- Front shell of an outdoor patrol robot. It closes the electronics bay ahead of the deck plate and carries two lamp lenses and two ultrasonic sensors.
- Datum: middle of the deck's front edge, on its underside; x sideways, y forward, z up.
- Deck: M4 threads, reached from below, at (±13, −8), (±13, −42) and (±105, −8). Cable glands, 17 mm across, hang under it at (±86, −36).
- Sensors: 18 mm, facing forward, flanges at (±107, 36, −21).
- Side covers meet it along (±179.5, −30.5, 104), (±188, 17, 75), (±184.5, 10.5, 14). Their foam rests on a floor at z = 0, out to x = ±179. Their flanges, 3 mm thick under the deck, run from x = ±135 outward and end at y = 8.
- Lenses are bonded on above z = 90 to 102.
- Bumper below: top at z = −95, corner wedges up to −90.
- Tyres, 276 × 86, swing about (±196, −104), their middles 78 away, axles up to z = −147.
- Sun, rain, knocks, −20 to 45 °C.
- 100 a year, for five years.

The shell is large, stands in the sun and is the same every time, so I mould it in ASA and paint it. Everything is laid out to draw front to back: the sensor pockets are cups with 2° of draft, the shelf tapers by 1.2° and the ribs by 0.6° a side. The shelf's top is level, so the draw is tipped by 0.6°, rising toward the back, and both its faces come free. The screw holes lie across the draw, so they are drilled afterwards, 5 mm for M4.

The wall is 3 mm. A shelf level with the deck's underside takes the side covers' foam. From it a tongue 104 mm wide runs 50 mm back under the deck, so two rows of screws 34 mm apart hold the overhanging shell. Three ribs, 2 mm thick at the deck's edge, stiffen it; they are 34 mm deep there, where the bending is greatest, and run out to 8 mm at the tip. The taper brings the shelf to 4.5 mm and the ribs to 3.9 mm where they meet the 3 mm face, and a root over about 1.8 mm leaves a sink mark there. A shelf that thin at the face would taper to nothing on its way back, so I have the face filled and rubbed down along shelf and ribs before it is painted.

Inside corners are rounded 1.5 mm and rib roots 1 mm, so a knock finds no notch there. The sensor pockets open flush in the face: a rim round them, 1.5 mm proud, would meet it in a sharp inside corner and thicken the 3 mm wall to 4.5 mm. The lower side edges draw in toward the middle to clear the steered tyres.

CAD program (FreeCAD, mm):

```python
"""Nose. Forward is -y here, and the brief's datum lies at (0, -304, 305)."""

import math

import FreeCAD as App
import Part
from FreeCAD import Vector

DECK_Z = 305
DECK_FRONT = -304
WALL = 3
TOP_Z = 446
CREASE_R = 5
DRAFT, RIB_DRAFT = 2, 0.6
CORNER_R, CUP_R, ROOT_R = WALL / 2, 4, 1  # inside a corner, outside a cup's corner, and at the roots of ribs and shelf
FLANGE_IN = 135
SHELL_HOLE = 5
NOSE_ROWS = [[(179.5, -273.5, 409), (140, -297, 413), (124, -307, 414), (78, -334, 416.5), (0, -340, 415)],
             [(188, -321, 380), (142, -361, 377), (126, -371, 376), (78, -391, 373), (0, -400, 372)],
             [(187, -320, 362), (134, -369, 361), (122, -376, 361), (76, -396, 360), (0, -404, 359)],
             [(186, -318, 351), (139, -365, 351), (127, -355, 350), (74, -383, 349), (0, -390, 349)],
             [(184.5, -314.5, 319), (156, -349, 319), (144, -341, 319), (74, -390, 319), (0, -396, 319)],
             [(180, -337, 275), (172, -345, 275), (161, -339, 275), (74, -397, 275), (0, -404, 275)],
             [(157, -354, 244), (149, -361, 244), (139, -357, 246), (74, -401, 246), (0, -410, 248)],
             [(148, -357, 234), (140, -364, 234), (131, -361, 235), (72, -388, 237), (0, -394, 238)],
             [(136, -360, 215), (128, -366, 215), (119, -366, 215), (70, -381, 215), (0, -387, 215)]]  # its lower side edges are cut back to clear the steered tyres at full bump
FRONT_LAMP = [(174, 420), (172, 407), (152, 396), (86, 395), (72, 406)]  # x, z
SONAR_POCKET = [(88, 324), (114, 324), (136, 290), (112, 256), (88, 256)]  # x, z
SONAR_Y = -340
SONAR_AT = (107, 284)
SONAR_D = 18
END_SCREWS = [(13, 8), (13, 42), (105, 8)]  # x, and how far in from the deck's end
SHELF_T, SHELF_HALF, NOSE_FOOT, TONGUE = 2.6, 179.3, 216, (52, 50)
SHELF_RIBS, RIB_T, RIB_DEPTHS = (-24, 0, 24), 2, (8, 34, 40)
Y = Vector(0, 1, 0)
Z = Vector(0, 0, 1)
BOTH = (-1, 1)


def tan(degrees):
    return math.tan(math.radians(degrees))


def mirrored(half):
    """An outline from its half on +x."""
    return [*half, *[(-p[0], *p[1:]) for p in half[::-1] if p[0]]]


def both_sides(shape):
    return [shape, shape.mirror(Vector(0, 0, 0), Vector(1, 0, 0))]


def holes(d, points, way, depth):
    return [Part.makeCylinder(d / 2, depth, p, way) for p in points]


def outline(points):
    return Part.makePolygon([*points, points[0]])


def prism(points, way):
    return Part.Face(outline(points)).extrude(way)


def side_prism(points, half):
    """A profile in y and z, reaching to half on either side of the middle."""
    return prism([Vector(-half, y, z) for y, z in points], Vector(2 * half, 0, 0))


def inset(points, amount):
    """A clockwise outline in x and z, moved inward with its corners kept sharp."""
    out = []
    for i, p in enumerate(points):
        back = (points[i - 1] - p).normalize()
        ahead = (points[(i + 1) % len(points)] - p).normalize()
        out.append(p + (back + ahead) * (amount / ahead.cross(back).y))
    return out


def middle(edge):
    """The parameter halfway along an edge."""
    return edge.getParameterByLength(edge.Length / 2)


def inside_corners(part, kink=60):
    """The hollow edges at which two faces meet with more than so many degrees between them."""
    sides, found = {}, []
    for face in part.Faces:
        for edge in face.Edges:
            if not edge.Degenerated:
                sides.setdefault(edge.hashCode(), []).append((face, edge))
    for pair in sides.values():
        edge = pair[0][1]
        u = middle(edge)
        point = edge.valueAt(u)
        first, second = [face.normalAt(*face.Surface.parameter(point)) for face, _ in (pair[0], pair[-1])]
        # an edge runs anticlockwise round its face, seen from outside
        tangent = edge.tangentAt(u) * (-1 if edge.Orientation == "Reversed" else 1)
        if math.degrees(first.getAngle(second)) > kink and first.cross(second).dot(tangent) < 0:
            found.append(edge)
    return found


def cupped(solid, radius):
    """With the rim of its rear end rounded."""
    rear = solid.BoundBox.YMax
    return solid.makeFillet(radius, [e for e in solid.Edges if e.CenterOfMass.y > rear - 1])


def sunk(net, depth):
    """The net of a faceted skin, moved inward by depth; its edges stay square to the seams."""
    rows, columns, out = len(net), len(net[0]), []
    for i in range(rows):
        out.append([])
        for j in range(columns):
            normals = [((net[i + a][j] - net[i][j]) * a).cross((net[i][j + b] - net[i][j]) * b).normalize()
                       for a in BOTH for b in BOTH if 0 <= i + a < rows and 0 <= j + b < columns]
            move = sum(normals, Vector()).normalize()
            for _ in range(30):
                move = move + sum((n * (1 - n.dot(move)) for n in normals), Vector()) * (1 / len(normals))
            out[-1].append(net[i][j] - move * depth)
    return out


def spans(lines, radius):
    """Across a net: the flat stretches and the rounded creases in turn, as (cell, share of the cell)."""
    shares = [min(radius * len(lines) / sum((line[k + 1] - line[k]).Length for line in lines), 0.35) for k in range(len(lines[0]) - 1)]
    last, out = len(shares) - 1, []
    for k, share in enumerate(shares):
        start, end = (k, share if k else 0), (k, 1 - share if k < last else 1)
        out += [[start, end]] + ([[end, (k, 1), (k + 1, shares[k + 1])]] if k < last else [])
    return out


def on_net(net, u, v):
    (i, s), (j, t) = u, v
    return (net[i][j] * (1 - t) + net[i][j + 1] * t) * (1 - s) + (net[i + 1][j] * (1 - t) + net[i + 1][j + 1] * t) * s


def bezier_face(poles):
    surface = Part.BezierSurface()
    surface.increase(len(poles) - 1, len(poles[0]) - 1)
    for i, row in enumerate(poles, 1):
        for j, pole in enumerate(row, 1):
            surface.setPole(i, j, pole)
    return surface.toShape()


def blended(outer, inner, radius):
    """The solid between two nets of points: facets, with their creases rounded over about radius."""
    down, over = spans(list(zip(*outer)), radius), spans(outer, radius)
    patches = [[[on_net(net, u, v) for v in b] for u in a] for net in (outer, inner) for a in down for b in over]
    patches += [[[on_net(net, u, v) for v in b] for net in (outer, inner)] for u in (down[0][0], down[-1][-1]) for b in over]
    patches += [[[on_net(net, u, v) for u in a] for net in (outer, inner)] for v in (over[0][0], over[-1][-1]) for a in down]
    return Part.Solid(Part.Shell([bezier_face(p) for p in patches]))


def end_net():
    return [[Vector(*p) for p in mirrored(row)[::-1]] for row in NOSE_ROWS]


def end_skin():
    net = end_net()
    return blended(net, sunk(net, WALL), CREASE_R)


def behind(depth):
    """All that lies behind the skin of the nose, from depth under its face."""
    net = sunk(end_net(), depth)
    return blended(net, [[Vector(p.x, -250, p.z) for p in row] for row in net], CREASE_R)


def lamp_band():
    length = 110
    rear = [Vector(x, -265, z) for x, z in mirrored(FRONT_LAMP)]
    front = [p - Y * length for p in inset(rear, length * tan(2 * RIB_DRAFT))]
    return Part.makeLoft([outline(rear), outline(front)], True, True)


def end_screws():
    return [(x, DECK_FRONT + inset_by) for x, inset_by in mirrored(END_SCREWS)]


def shelf_under(inset_by):
    return DECK_Z - SHELF_T + inset_by * tan(2 * RIB_DRAFT)


def end_shelf():
    """The nose hangs under the deck by it."""
    edge, reach, half, root, (wide, long) = -DECK_FRONT, 313.5, SHELF_HALF, 420, TONGUE
    tip, thinning = edge - long, tan(RIB_DRAFT)
    faces = [(-tip, DECK_Z), (-root, DECK_Z), *[(-y, shelf_under(edge - y)) for y in (root, tip)]]
    plan = [(wide, tip), (wide + 2, edge - 16), (FLANGE_IN - 3, edge - 16), (FLANGE_IN - 1, reach), (half, reach), (half + 1.5, root)]
    rib_side = side_prism([(-tip, DECK_Z), *[(-y, DECK_Z - SHELF_T - depth) for y, depth in zip((tip, edge, root), RIB_DEPTHS)], (-root, DECK_Z)], wide)
    ribs = []
    for x in SHELF_RIBS:
        points = [Vector(x + side * (RIB_T / 2 + (y - edge) * thinning), -y, DECK_Z - 1) for side, ys in ((-1, (tip, root)), (1, (root, tip))) for y in ys]
        ribs.append(prism(points, Z * (-RIB_DEPTHS[-1] - 2)).common(rib_side))
    shelf = side_prism(faces, 200).common(prism([Vector(x, -y, 0) for x, y in mirrored(plan)], Z * TOP_Z))
    return shelf.fuse(ribs).removeSplitter().common(behind(WALL / 2))


def pocket_wire(radius, y):
    """The sonar pocket's outline at y, with its corners rounded about the same centres at any radius."""
    centres = inset([Vector(x, y, z) for x, z in SONAR_POCKET], 3)
    following = [*centres[1:], centres[0]]
    outward = [(b - a).cross(Y).normalize() * radius for a, b in zip(centres, following)]
    edges = []
    for i, centre in enumerate(centres):
        before, after = outward[i - 1], outward[i]
        edges.append(Part.Arc(centre + before, centre + (before + after).normalize() * radius, centre + after).toShape())
        edges.append(Part.LineSegment(centre + after, following[i] + after).toShape())
    return Part.Wire(edges)


def pocket_prism(grow, y):
    length = 75
    radius = 3 + grow
    return Part.makeLoft([pocket_wire(radius, y), pocket_wire(radius + length * tan(DRAFT), y - length)], True, True)


def moulded_nose():
    housing = cupped(pocket_prism(WALL - 0.5, SONAR_Y + WALL), CUP_R).common(behind(0.5))
    nose = end_skin().fuse(both_sides(housing)).removeSplitter()
    nose = nose.makeFillet(CORNER_R, inside_corners(nose))
    nose = nose.fuse(end_shelf()).removeSplitter()
    roots = [edge for edge in inside_corners(nose) if abs(edge.valueAt(middle(edge)).x) < SHELF_HALF]  # the rounds run out at the shelf's ends
    nose = nose.makeFillet(ROOT_R, roots)
    nose = nose.cut(lamp_band())
    foot = [(-420, 0), (-300, 0), *[(y, NOSE_FOOT + (y - NOSE_ROWS[-1][-1][1]) * tan(RIB_DRAFT)) for y in (-300, -420)]]
    nose = nose.cut(side_prism(foot, 200))
    nose = nose.cut(both_sides(cupped(pocket_prism(0, SONAR_Y), CORNER_R)))
    return nose.cut(holes(SONAR_D + 0.4, [Vector(side * SONAR_AT[0], SONAR_Y, SONAR_AT[1]) for side in BOTH], Y, WALL))


nose = moulded_nose()
nose = nose.cut(holes(SHELL_HOLE, [Vector(x, y, DECK_Z) for x, y in end_screws()], Z * -1, WALL))

result = nose
Part.show(result)
```
